An operator's small dashboard and its emergency stop sit on top of this upright, 950 mm above the ground at a field robot's side, and someone may lean on them with 200 N. Two square U-bolts, 32 mm inside, hold it against a 38.1 mm square rail centred at 571 mm, one 28 mm above that centre and one 28 mm below; the dashboard's printed mount slips over the top with a socket 32.35 mm square and 80 mm deep, and an M4 screw crosses it 45 mm below the top. Two a year are needed, for outdoor use.

Someone leaning on the stop button loads this mast far more than the dashboard's weight does. At 200 N, about 350 mm above the upper U-bolt, it sees 70 N m.

A 31.75 mm square tube fits both the U-bolts and the socket. With a 1.6 mm wall its section modulus is about 1,755 mm³, and 70 N m at the upper U-bolt gives 40 N/mm². S235 steel is ample, so the thin wall saves weight without risk.

The tube is sawn to 525 mm. It starts 425 mm above the ground, well below the lower U-bolt, and ends at the mount's height. A 4.5 mm hole through both walls, 45 mm from the top, takes the M4 screw that stops the mount from lifting or turning. It is the only cross hole, as nothing else is screwed to the mast. A 9 mm one 215 mm from the foot, just above the U-bolts, would take nearly a quarter of the section modulus there, and 62 N m would then give 46 N/mm².

The part in build123d (millimetres):

```python
"""Dash mast. Origin at the centre of its foot, 425 mm above the ground; z up, x toward the rail."""

from math import acos, sin, tan
from build123d import *

CLEAR = {3: 3.4, 4: 4.5, 5: 5.5, 6: 6.6, 8: 9, 10: 11}
DASH_MAST = 31.75
DASH_WALL = 1.6
DASH_MAST_L = 525
VISOR_SCREW = 45


def outline(points):
    """A face through (x, y) corners; a third number rounds that corner."""
    corners, runs = [Vector(p[0], p[1]) for p in points], []
    for k, p in enumerate(points):
        here, back, ahead = corners[k], (corners[k - 1] - corners[k]).normalized(), (corners[(k + 1) % len(points)] - corners[k]).normalized()
        half = acos(max(-1, min(1, back.dot(ahead)))) / 2
        r = p[2] if len(p) > 2 else 0
        runs.append([here + back * (r / tan(half)), here + (back + ahead).normalized() * (r / sin(half) - r), here + ahead * (r / tan(half))] if r else [here])
    edges = [Edge.make_three_point_arc(*run) for run in runs if len(run) == 3]
    edges += [Edge.make_line(a[-1], b[0]) for a, b in zip(runs, runs[1:] + runs[:1]) if (a[-1] - b[0]).length > 1e-6]
    return Face(Wire(edges))


def oblong(w, h, r=0, x=0, y=0):
    return [(x + i * w / 2, y + j * h / 2, r) for i, j in ((-1, -1), (1, -1), (1, 1), (-1, 1))]


def face_at(origin, z=(0, 0, 1), x=None):
    return Plane(origin, x_dir=x, z_dir=z)


def slab(points, t, on=Plane.XY, mode=Mode.ADD):
    extrude(on * outline(points), t, dir=on.z_dir, mode=mode)


def pegs(points, d, h, on=Plane.XY, mode=Mode.ADD):
    add([Solid.make_cylinder(d / 2, h, face_at(on.from_local_coords(p), on.z_dir, on.x_dir)) for p in points], mode=mode)


def holes(points, d, depth, on=Plane.XY):
    pegs(points, d, depth, on, Mode.SUBTRACT)


def box_tube(w, h, wall, r, length, on=Plane.XY):
    slab(oblong(w, h, r), length, on)
    slab(oblong(w - 2 * wall, h - 2 * wall, max(r - wall, 0)), length, on, Mode.SUBTRACT)


with BuildPart() as mast:
    box_tube(DASH_MAST, DASH_MAST, DASH_WALL, 3, DASH_MAST_L)
    holes([(0, 0)], CLEAR[4], DASH_MAST, face_at((0, DASH_MAST / 2, DASH_MAST_L - VISOR_SCREW), (0, -1, 0)))

result = mast.part
```
